Rain and spray must not blow in under the hub's cover. Please design the piece that closes the slot between the cover's lower edge and the hub's lower plate, on six of the hub's eight flats.

Measure from the hub's axis and from the lower plate's top face. The cover's edge is 2.1 mm thick, lies 330.2 to 332.3 mm out, and ends 20.4 mm above the plate. The plate reaches 341.7 mm out. The hub's wall stands 320.3 mm out. Between the arm roots at either end there are 168 mm as far as 329 mm out; from there the roots spread evenly, to 179 mm at the plate's edge.

The cover is taken off for service and must close the slot again each time. The only loads are wind and its own squeeze. We need 360 a year.

The slot is 20.4 mm high and must close again after each service, so the piece has to be springy. I take a foam strip 21.4 mm high: the cover's edge sinks 1 mm into it, which takes up small errors in the cover without lifting it.

The strip is 10 mm thick. Set from 326 to 336 mm out, it has about 4 mm of foam on each side of the 2.1 mm edge, and it stays on the plate and clear of the wall. At 164 mm long it would leave a gap at each arm root over the whole height of the slot, 2 mm wide at the strip's inner face and 5 mm at its outer face, where the roots are 174 mm apart, and there spray would still blow in. So the strip is 176 mm long, and is squeezed against each root by 4 mm at the inner face and still by 1 mm at the outer.

A steel-rule die cuts the outline from 10 mm sheet in one stroke. The long lower edge gives a flat face for adhesive on the plate. Its two ends are square, since a rounding of 4 mm would use up the whole squeeze at the plate and leave a hole there; the upper corners are square too, so that the edge is met over the whole length.

The model, in CadQuery:

```python
"""Skirt rim, lying flat as it is cut: x runs along the hub's flat, y up from the lower plate's top face, and z outward from the strip's inner face, 326 mm from the hub's axis."""

import cadquery as cq

ARM_Z = 990
PLATE = 3.42
HUB_H = 78
HUB_FLOOR, HUB_ROOF = ARM_Z - HUB_H / 2, ARM_Z + HUB_H / 2
HUB_TOP = HUB_ROOF + PLATE  # the top face of the hub's upper plate
RIM_L = 176  # the arm roots stand 168 mm apart at the inner face and 174 at the outer, and squeeze the ends
RIM_T = 10
CANOPY_SKIRT = 61  # from the upper plate's top face down to the cover's lower edge

RIM_H = HUB_TOP - CANOPY_SKIRT - HUB_FLOOR + 1

rim = cq.Workplane("XY").box(RIM_L, RIM_H, RIM_T, centered=(True, False, False))

result = rim
```
